This piece ties a robot's lift column into its welded steel frame, between two 25 mm square tubes whose facing sides lie at y = ±52.5 mm from the column's axis; 60 are needed a year. The column's foot, 116 x 100 mm, stands on top and is held from above by four M8 screws at x = ±46, y = ±38, bringing 250 N down and an overturning moment of 40 N m, while a round bearing retainer of 58 mm hangs from the foot through the piece on the axis and two cable bundles of about 5 mm rise beside it at (-30, -27) and (-23, -32). A light guard is held against the edge at x = 58 by two horizontal M4 screws at y = ±12, in humid greenhouse air.

The frame is welded steel, so the bed is S235 plate too, laser-cut and welded between the tubes. It fills the full 105 mm between them and matches the foot's 116 mm length.

The thickness comes from the threads. At 8 mm an M8 screw engages over one diameter, and the M4 threads in the edge keep 2 mm of steel on each side. The load is small: 40 N m over screws 76 mm apart pulls each of two with 40 / (2 x 0.076) = 263 N.

One window serves retainer and cables. It runs from -36 to 32 in x and from -40 to 32 in y, with 8 mm corners. That leaves 3 mm beside the retainer on the plain sides, and more toward the cables. The M8 and M4 threads are cut after the outline, and powder coat keeps the damp off.

CAD program (CadQuery, mm):

```python
"""Lift bed."""

import cadquery as cq

TUBE = 25
TUBE_Y = (-415, -328, -120, 150, 280)
BED_T = 8
FOOT_X = 58
FOOT_SCREW = (46, 38)
GUARD_SCREW_Y = 12
PITCH = {2: 0.4, 2.5: 0.45, 3: 0.5, 4: 0.7, 5: 0.8, 6: 1, 8: 1.25}


def block(x0, x1, y0, y1, z0, z1):
    return cq.Workplane("XY").box(x1 - x0, y1 - y0, z1 - z0, centered=False).translate((x0, y0, z0))


def tapped(m, deep):
    """A blind tapped hole from the origin towards -x. Threads are plain, at their major diameter."""
    r = (m - PITCH[m]) / 2
    depth = deep + 2 * PITCH[m]
    return (
        cq.Workplane("XY")
        .polyline([(0, 0), (0, m / 2), (-deep, m / 2), (-deep, r), (-depth, r), (-depth - 0.6 * r, 0)])
        .close()
        .revolve(360, (0, 0), (1, 0))
    )


BED_HALF = (TUBE_Y[4] - TUBE_Y[3] - TUBE) / 2

window = block(-36, 32, -40, 32, 0, BED_T).edges("|Z").fillet(8)

part = (
    block(-FOOT_X, FOOT_X, -BED_HALF, BED_HALF, 0, BED_T)
    .cut(window)
    .faces(">Z")
    .workplane(origin=(0, 0, BED_T))
    .rect(2 * FOOT_SCREW[0], 2 * FOOT_SCREW[1], forConstruction=True)
    .vertices()
    .hole(8)
)

for y in (-GUARD_SCREW_Y, GUARD_SCREW_Y):
    part = part.cut(tapped(4, 9).translate((FOOT_X, y, BED_T / 2)))

result = part
```
